- Job: keep the inner rings of two ball bearings apart on a fixed upright shaft, so that a nut can clamp rings and spacer as one stack.
- Shaft: 25.01 mm.
- Inner rings: 25 mm bore, 32 mm outside.
- Distance between the facing ends of the rings: 28 mm, the same as between the shoulders that hold the outer rings.
- The housing turns round the part, with a 41 mm bore.
- Load: the nut's clamping force, taken as 10 kN. The part doesn't turn.
- Sealed bearings on both sides; some damp.
- 150 a year.

Length is what matters here. If the spacer is shorter than the housing's shoulders are apart, the nut loads the balls sideways. I make it 28 mm, in free-cutting steel, turned and bored in one chucking, then parted off and faced. The housing has the same 28 mm, so a bare size on both would leave many spacers short. The drawings must call for 28 to 28.02 mm on the spacer, measured over its plating, and 27.98 to 28 mm between the shoulders.

The outside is 32 mm, like the inner rings, so it backs nearly their whole faces and clears the turning housing by 4.5 mm all round. The bore is 25.2 mm: it slips over the shaft and leaves the locating to the bearings. With 0.5 mm chamfers the end faces keep about 256 mm², so 10 kN presses them at 39 MPa, which is low for steel. Zinc plating keeps off the damp.

The model, in CadQuery:

```python
"""Pan sleeve."""

import cadquery as cq

EDGE = 0.5  # chamfer on turned ends
PAN_BEARING = (25, 32, 47, 12)
BASE_H = 52

PAN_SLEEVE_L, PAN_SLEEVE_BORE = BASE_H - 2 * PAN_BEARING[3], PAN_BEARING[0] + 0.2
d = PAN_BEARING[1]
bore = PAN_SLEEVE_BORE
length = PAN_SLEEVE_L

result = (
    cq.Workplane("XY")
    .circle(d / 2)
    .extrude(length)
    .faces("<Z or >Z")
    .edges()
    .chamfer(EDGE)
    .faces(">Z")
    .workplane()
    .hole(bore)
)
```
